Design the cylindrical wall of a steam chamber, 600 a year. It joins a dished bottom and a mouth flange, both with a bore of 391 mm, whose facing edges are 448.8 mm apart. Both are welded on.

Inside is saturated steam at up to 2.8 bar gauge and 142 °C, with water and cleaning between cycles.

Fittings are welded into the wall. Their angles are about the axis, counterclockwise seen from above, with heights above the lower edge:

- 20 mm bosses: 120° and 240° and 256° at 276.8 mm; 302° at 303.8 mm; 266° at 196.8 mm; 232° and 246° at 366.8 mm; 72° at 296.8 mm.
- One 22 mm spigot: 90° at 196.8 mm.

A support plate round the outside has a bore of 396.2 mm at its centring lands.

Steam, water and welding point to stainless 304. I cut a flat blank by laser, roll it, weld one seam and then drill the holes. Tube of this bore would be a special order, and rolling needs no dedicated tool.

The wall is 2.5 mm. Hoop stress is 0.28 × 393.5 / (2 × 2.5) = 22 MPa, which leaves margin for the openings and the seam. The outside comes to 396 mm, so it enters the support plate's lands with 0.1 mm a side; these may need fitting to a rolled cylinder.

Boss holes are 20.2 mm and the spigot hole 22.2 mm, which gives 0.1 mm all round for welding. Drilled after rolling, they can't disturb the bend. The seam can lie at 0°, because the nearest openings are at 302° and 72°. Both ends are plain and square for butt welds at a flush bore.

The part in OpenSCAD (millimetres):

```openscad
// Shell.

$fn = 360;
eps = 0.1;

GAUGE_Z = 667;
BORE_R = 195.5;
WALL = 2.5;
RIM_Z = 842;
CHAMBER_H = 505;
SHELL_R = BORE_R + WALL;
KNUCKLE_R = 40;
STRAIGHT = 8;
GRATE_R = 190;
GRATE = 2;
GRATE_Z = RIM_Z - CHAMBER_H - GRATE;
SHELL_Z = GRATE_Z + sqrt(pow(KNUCKLE_R, 2) - pow(GRATE_R - BORE_R + KNUCKLE_R, 2)) + STRAIGHT;
FLANGE_Z = 812;
BOSS_D = 20;
NIPPLE_D = 22;
PORTS = [  // angle, height above the floor under the autoclave; the shell's lower edge is at SHELL_Z
    [120, 640],      // exhaust
    [302, GAUGE_Z],  // gauge
    [240, 640],      // pressure
    [266, 560],      // chamber
    [232, 730],      // probe 1
    [246, 730],      // probe 2
    [256, 640],      // vented
    [72, 660],       // air
];
SAFETY_Z = 560;
HOLE_DEPTH = 10;

module tube(d, bore, length) {
    difference() {
        cylinder(d = d, h = length);
        translate([0, 0, -eps])
            cylinder(d = bore, h = length + 2 * eps);
    }
}

// angle, height, diameter
function shell_holes() = concat(
    [for (port = PORTS) [port[0], port[1] - SHELL_Z, BOSS_D + 0.2]],
    [[90, SAFETY_Z - SHELL_Z, NIPPLE_D + 0.2]]
);

module shell() {
    difference() {
        tube(2 * SHELL_R, 2 * BORE_R, FLANGE_Z - SHELL_Z);
        for (hole = shell_holes())
            rotate([0, 0, hole[0]])
                translate([SHELL_R - HOLE_DEPTH, 0, hole[1]])
                    rotate([0, 90, 0])
                        cylinder(d = hole[2], h = HOLE_DEPTH + eps);
    }
}

shell();
```
